A tie rod keeps the claw of a small robot arm level. With the forearm beside it, it forms a parallelogram.
- The forearm's pivots are 147 mm apart, and the rod's ends turn on parallel M4 screws.
- Across the rod, measured from the wrist bracket's face at 0: the plate at the other end has its face at 5.6.
- With the arm raised, the rod passes the forearm's fork and two cable guides, whose faces reach to -0.7.
- Load: up to 12 N of pull, from a 150 g payload and the claw with the forearm at its highest.
- Stretch tips the payload. In that pose 1 mm is worth almost 4 degrees.
- Dry rooms, 10 to 35 °C.
- 100 wanted a year.

For a true parallelogram the rod's centres must match the forearm's, so they are 147 apart. Both eyes are drilled to 4.1 in one jig, because an error in length tips the claw.

Thickness follows from the 5.6 mm gap: 5 mm leaves 0.3 at each face. The back is flat, so it passes the fork and guides with 1 mm to spare, and it is also the face that lies on the printer's bed. PLA prints this without support.

The other side carries the stiffness: a flange 8 wide and 2 thick with a rib rising to 3 wide. The section is about 30 mm², so 12 N gives 0.4 MPa. The stretch is 12 x 147 / (30 x 2500) = 0.02 mm, worth less than 0.1 degree. Play in the pivots matters far more. The eyes are 12 across, which leaves about 4 mm round each screw.

The part in CadQuery (millimetres):

```python
"""Upper rod. The origin is on one eye's axis, in the flat back: z = 0 here is 0.3 from the wrist bracket's face, and z rises toward the plate."""

import cadquery as cq

FOREARM_L = 147
UPPER_ROD_L = FOREARM_L
PIVOT_HOLE = 4.1  # drilled; runs on an M4 screw
LEAD_IN = 0.4
ROD_T, ROD_W, ROD_EYE_R, ROD_FLANGE_T, ROD_RIB_W = 5, 8, 6, 2, 3


def mirrored(half):
    """The corners of an outline that is symmetric about y, from those of one half."""
    return [*half, *[(-x, y) for x, y in reversed(half)]]


def bore(d, length, lead_in=LEAD_IN):
    """Cutter for a through hole from z = 0 to length, chamfered at both mouths."""
    r = d / 2
    return (
        cq.Workplane("XZ")
        .polyline([(0, 0), (r + lead_in, 0), (r, lead_in), (r, length - lead_in), (r + lead_in, length), (0, length)])
        .close()
        .revolve(360, (0, 0, 0), (0, 1, 0))
    )


corners = [(0, 0), (UPPER_ROD_L, 0)]

half, rib = ROD_W / 2, ROD_RIB_W / 2
link = (
    cq.Workplane("YZ")
    .polyline(mirrored([(half, 0), (half, ROD_FLANGE_T), (rib, ROD_T - 0.8), (rib, ROD_T)]))
    .close()
    .extrude(UPPER_ROD_L)
)
eyes = (
    cq.Workplane("XY")
    .pushPoints(corners)
    .circle(ROD_EYE_R)
    .extrude(ROD_T)
    .faces(">Z")
    .edges()
    .chamfer(0.8)
)
link = link.union(eyes)
for x, y in corners:
    link = link.cut(bore(PIVOT_HOLE, ROD_T).translate((x, y, 0)))

result = link
```
